Needed: the stop that limits how far a game joystick tilts, so that its switches aren't crushed. Heights are from the tilting point.

- Moving part: a round sleeve, 9.4 mm in diameter at -26.6, narrowing downwards by 0.6 degrees a side.
- Switches close at 5.6 degrees and bottom at about 8.9. Stop the stick at 8 degrees to each side, and let it reach the diagonals, where two switches close.
- A circuit board's underside is at -22.6, with solder pins standing 1 mm below it.
- The stick's body, above the board, has pilots for 2.9 mm tapping screws at (-17.4, -13.95) and its three quarter-turn positions; the board and the switches between them have matching holes.
- The console's floor is at -33.
- Force from the sleeve: 175 N, repeated in hard play.
- 4,000 a year, in dry rooms.

Repeated blows call for a tough plastic, and the tapered opening and spacers make moulding the natural process. I choose polycarbonate, parted at the underside.

The plate is 48 mm square and 2 mm thick. Its opening is square, so the stick finds eight directions. At the lower face it measures 2 x (26.6 x tan 8° + 4.7 / cos 8°) = 17 mm.

The opening's walls lean 7.4 degrees: the 8 degree tilt less the sleeve's own 0.6. The sleeve then lies along the full 2 mm and doesn't strike an edge. The corner radius, 3.7 mm, is smaller than the sleeve's, so on a diagonal the sleeve rests on two flat walls.

Four 6 mm bosses, 2 mm high, meet the board and hold the plate clear of the solder pins. The screws pass through them and clamp plate, board, switches and body together. They share the 175 N at about 44 N each; the plate's life under blows needs a test.

The part in CadQuery (millimetres):

```python
"""Gate: the stop for the joystick's tilt. z = 0 is its underside, 26.6 mm below the tilting point; z points up."""

from math import cos, radians, tan
import cadquery as cq

TAPPING_CLEAR = 3.2
DRAFT = 0.6
ROOT_R = 0.4
TILT = 8
BOSS_D = 6
SLEEVE_D = 9.4
ACTUATOR_D = 16
SWITCH_GAP = 0.35
MICRO_FREE = 10.75
MICRO_OFFSET = 6.3
MICRO_SCREW = (-11.1, 5.15)
MICRO_Z, PCB_T = -21, 1.6
MICROS = [
    cq.Location((0, 0, 0), (0, 0, 1), 90 * k)
    * cq.Location((-MICRO_OFFSET, -ACTUATOR_D / 2 - SWITCH_GAP - MICRO_FREE, 0))
    for k in range(4)
]
GATE_W, GATE_T, GATE_BOSS = 48, 2, 2
GATE_Z = MICRO_Z - PCB_T - GATE_BOSS - GATE_T
GATE_OPENING = 2 * (-GATE_Z * tan(radians(TILT)) + SLEEVE_D / 2 / cos(radians(TILT)))


def on_micros(*points):
    """Points of one microswitch, repeated for the four round the actuator."""
    return [(place * cq.Location((x, y, 0))).toTuple()[0] for place in MICROS for x, y in points]


def rods(points, d, start, end, draft):
    """Round features along z, of diameter d at start, that narrow toward end by the draft."""
    length = abs(end - start)
    cone = cq.Solid.makeCone(
        d / 2,
        d / 2 - length * tan(radians(draft)),
        length,
        cq.Vector(0, 0, start),
        cq.Vector(0, 0, 1 if end > start else -1),
    )
    return cq.Workplane("XY").pushPoints(points).eachpoint(lambda place: cone.moved(place))


screws = on_micros(MICRO_SCREW)

opening = (
    cq.Workplane("XY")
    .placeSketch(cq.Sketch().rect(GATE_OPENING, GATE_OPENING).vertices().fillet(SLEEVE_D / 2 - 1))
    .extrude(GATE_T, taper=TILT - DRAFT)  # the tilted sleeve lies along its whole wall
)

gate = (
    cq.Workplane("XY")
    .rect(GATE_W, GATE_W)
    .extrude(GATE_T)
    .edges("|Z")
    .fillet(6)
    .cut(opening)
    .union(rods(screws, BOSS_D, GATE_T, GATE_T + GATE_BOSS, DRAFT))
)

# Rounds the inside corners at the roots of the bosses.
gate = (
    gate.edges("%CIRCLE")
    .filter(lambda edge: abs(edge.radius() - BOSS_D / 2) < 1e-3)
    .fillet(ROOT_R)
    .cut(rods(screws, TAPPING_CLEAR, GATE_T + GATE_BOSS, 0, DRAFT))
)

result = gate
```
